We need a cross rail that carries the lid hinge of a console safe, 3,000 a year.

Datum: the hinge pin's axis at mid-width, y rearward, z up. The fixed hinge leaf is 138.6 mm wide. Its back lies flat at y = 5.65, its lower edge is at z = -42, and it is held at three points at z = -33, x = 0 and ±55.5. The open lid hangs between y = 5.65 and 8.15, down to z = -20.

The rail spans two side walls of 2.5 mm steel. Their inner faces are 95.4 mm from the middle at z = -22.5 and lean in 2.2° toward the floor. Each has an upright slot, 12.3 x 2.8 mm, centred at y = 6.9, z = -35.9.

A 50 N knock on the open lid's edge, 130 mm above the pin, is the worst load. A pull on the shut lid adds 110 N upward at other times. Spills reach it.

The rail is an angle with one bend, in 2.5 mm DC01: laser cut, folded on a press brake, welded and powder coated.

The upright leg is 28 mm high. Its top edge is at z = -22.5, 2.5 mm below the open lid's tail. Its flat runs down to z = -45.5, where the bend begins, so the whole leaf edge at -42 seats on flat metal. The second leg runs 22 mm rearward and stiffens the span.

The knock gives 50 x (130 + 33) = 8,150 N mm about the fixing line. Over the leaf's width that is 8,150 / 144 mm³ = 57 MPa in the upright leg, against 140 for DC01 at its softest. The knock also twists the rail about its bend, with 50 x (130 + 49) = 8,950 N mm, half to each wall. In the open angle that is 4,475 x 2.5 / 247 mm⁴ = 45 MPa in shear, against 140 / √3 = 81.

The ends are cut to the walls' 2.2° lean. A 12 mm tongue on each reaches 2 mm into its slot and sets the rail's height before welding. The front face has no holes: three M4 x 12 weld studs on it, at z = -33, x = 0 and ±55.5, hold the leaf with nuts. The model leaves them out; they are welded on before coating, and their threads are capped for it.

The model, in FreeCAD:

```python
"""Hinge rail.

x runs from mid-width, y from the middle of the lid's opening, z from the tips of the safe's mounting bolts.
The brief's datum, the hinge pin's axis, lies at y = 55, z = 212.55 here.
"""

import FreeCAD as App
import Part
from FreeCAD import Vector
from math import radians, sqrt, tan

SHEET, BEND_R = 2.5, 2.5
BOLT, BOLT_WASHER = (6, 16, 10, 4), (6.4, 18, 1.6)
FLOOR = BOLT[1] - BOLT_WASHER[2] - SHEET  # the console's floor; the bolts reach this far into it
HEIGHT = 208
TOP = FLOOR + HEIGHT
WALL_TOP = TOP - SHEET
INSIDE_W, TAPER = 193, 2.2  # the side walls lean in toward the floor
BOX_L = 220
TONGUE = 12
TONGUE_REACH = 2
LID = 150
LID_PROUD = 0.8
LID_TOP = TOP + LID_PROUD
LID_UNDER = LID_TOP - SHEET
LEAF_T = 2.5
SWAGE = 0.5
PIN_D = 5
PIN_PLAY = 0.3
EYE_R = (PIN_D + PIN_PLAY) / 2
LEAF_BACK = EYE_R + LEAF_T + SWAGE
LID_TAIL = 20
TAIL_GAP = 2.5
HINGE_Y, HINGE_Z = LID / 2 - LID_TAIL, LID_UNDER - LEAF_BACK
RAIL_Y, RAIL_TOP, RAIL_H, RAIL_W = HINGE_Y + LEAF_BACK, HINGE_Z - LID_TAIL - TAIL_GAP, 28, 22


def half_width(z):
    """Half the room between the side walls."""
    return INSIDE_W / 2 - (WALL_TOP - z) * tan(radians(TAPER))


MID = SHEET / 2
RAIL_BOTTOM = RAIL_TOP - RAIL_H
OUTER_R = BEND_R + SHEET

# Folded sheet, an L in section
x = -INSIDE_W / 2
bend_y, bend_z = RAIL_Y + OUTER_R, RAIL_BOTTOM + OUTER_R


def bend(r):
    """Quarter circle from the upright leg to the flat one."""
    return Part.Arc(
        Vector(x, bend_y - r, bend_z),
        Vector(x, bend_y - r * sqrt(0.5), bend_z - r * sqrt(0.5)),
        Vector(x, bend_y, bend_z - r),
    ).toShape()


flat = Part.makePolygon([
    Vector(x, bend_y, RAIL_BOTTOM),
    Vector(x, RAIL_Y + RAIL_W, RAIL_BOTTOM),
    Vector(x, RAIL_Y + RAIL_W, RAIL_BOTTOM + SHEET),
    Vector(x, bend_y, RAIL_BOTTOM + SHEET),
])
upright = Part.makePolygon([
    Vector(x, RAIL_Y + SHEET, bend_z),
    Vector(x, RAIL_Y + SHEET, RAIL_TOP),
    Vector(x, RAIL_Y, RAIL_TOP),
    Vector(x, RAIL_Y, bend_z),
])
section = Part.Wire(flat.Edges + [bend(BEND_R)] + upright.Edges + [bend(OUTER_R)])
beam = Part.Face(section).extrude(Vector(INSIDE_W, 0, 0))

# Ends cut to the lean of the side walls
corners = [Vector(side * half_width(z), 0, z) for side, z in ((-1, 0), (1, 0), (1, TOP), (-1, TOP))]
room = Part.Face(Part.makePolygon(corners + corners[:1])).extrude(Vector(0, BOX_L, 0))
beam = beam.common(room)

# Tongues in the middle of the upright leg
tongue_z = RAIL_TOP - (RAIL_H - MID) / 2
tongue_x = half_width(tongue_z) + TONGUE_REACH
tongues = Part.makeBox(2 * tongue_x, SHEET, TONGUE, Vector(-tongue_x, RAIL_Y, tongue_z - TONGUE / 2))

result = beam.fuse(tongues).removeSplitter()
Part.show(result)
```
